Halfway along a robot's lift, an upright link joins three bars on each side and keeps them parallel.

Heights are from the link's foot. The lower bar pivots at 38.1 mm, the long bar at 101.6 and the upper bar at 177.8, all on one vertical line. Each pivot is a screw in an acetal bearing block, 35.4 × 10 mm, which keys into 4.6 mm square holes at 12.7 mm spacing. At the top pivot, two blocks sit back to back with the link's wall between them. The bars run outboard, 6.35 mm from the link's outer face.

When the lift comes down, the foot lands on a flat plate and is the stop, with up to 50 N. A stall at the top pulls the two lower pivots apart with 280 N. Rubber bands pull down on the top pivot with 34 N, 34 mm outboard of the link.

Yearly need: 2,000.

Off-centre pulls shape this part, as they bend the link sideways. The bands pull 38 mm outboard of the link's centroid, which lies 4 mm inside its outer face, and make 34 N × 38 mm = 1.3 N m. A stall at the top makes more: the bars pull about 11 mm outboard of the link's centroid, so 280 N × 11 mm = 3.1 N m. A flat strip would give way to that. A channel 25.4 mm wide with 14 mm flanges resists it at under 30 MPa, taken on the full section. Steel makes it three times as stiff as aluminium in the same room.

The flanges point inboard, so the outer face stays flat for the spacers and the top pivot's second block. Between the flanges there are 23 mm for the 10 mm blocks.

All three pivots use the channel's middle hole row, where 38.1, 101.6 and 177.8 mm are the 3rd, 8th and 14th holes. Fifteen pitches, 190.5 mm, leave 12.7 mm above the top pivot. Both ends are cut alike and the holes are symmetrical, so either end can be the foot.

It is punched on the turret from 1.2 mm DC01, bent on the brake and zinc plated.

The model, in CadQuery:

```python
"""Middle link, lying along x with its foot at x = 0. Its flanges point toward +z, which is inboard."""

import cadquery as cq

PITCH = 12.7
HOLE = 4.6  # square
SHEET = 1.2
STEEL_BEND = 0.6  # inside radius
WEB, FLANGE = 2 * PITCH, 14
EDGE = 7.6  # from an outside corner to the first row of holes
SEGMENT = 5  # holes from one cutting mark to the next
NOTCH = 2  # depth of the vee that marks it at an edge
MARK = 3  # width of the window that marks it in a bend
LINK_HOLES = 15

length = LINK_HOLES * PITCH
reach = STEEL_BEND + SHEET
cutting_marks = [k * PITCH for k in range(SEGMENT, LINK_HOLES, SEGMENT)]


def bend_window():
    """Pointed window right through a bend that runs along x, with its outer corner on the axis."""
    outline = [(-MARK / 2, 0), (MARK / 2, 0), (MARK / 2, reach), (0, reach + MARK / 2), (-MARK / 2, reach)]
    in_web = cq.Workplane("XY").polyline(outline).close().extrude(reach)
    in_flange = cq.Workplane("XZ").polyline(outline).close().extrude(-reach)
    return in_web.union(in_flange)


# 1x2x1 channel along x, the outside of its web on z = 0
inside = (
    cq.Workplane("XY", origin=(0, 0, SHEET))
    .box(length, WEB - 2 * SHEET, FLANGE, centered=(False, True, False))
    .edges("|X and <Z")
    .fillet(STEEL_BEND)
)
link = (
    cq.Workplane("XY")
    .box(length, WEB, FLANGE, centered=(False, True, False))
    .edges("|X and <Z")
    .fillet(reach)
    .cut(inside)
)

web_plane = cq.Workplane("XY", origin=(length / 2, 0, 0))
link = link.cut(web_plane.rarray(PITCH, PITCH, LINK_HOLES, 2).rect(HOLE, HOLE).extrude(SHEET))
link = link.cut(web_plane.rarray(PITCH, PITCH, LINK_HOLES - 1, 1).rect(HOLE, HOLE).extrude(SHEET))

flange_holes = (
    cq.Workplane("XZ", origin=(length / 2, 0, EDGE))
    .rarray(PITCH, PITCH, LINK_HOLES, 1)
    .rect(HOLE, HOLE)
    .extrude(WEB / 2, both=True)
)
vees = (
    cq.Workplane("XZ")
    .pushPoints([(x, FLANGE) for x in (0, *cutting_marks, length)])
    .polygon(4, 2 * NOTCH)
    .extrude(WEB / 2, both=True)
)
link = link.cut(flange_holes).cut(vees)

for x in cutting_marks:
    window = bend_window().translate((x, -WEB / 2, 0))
    link = link.cut(window).cut(window.mirror("XZ"))

result = link
```
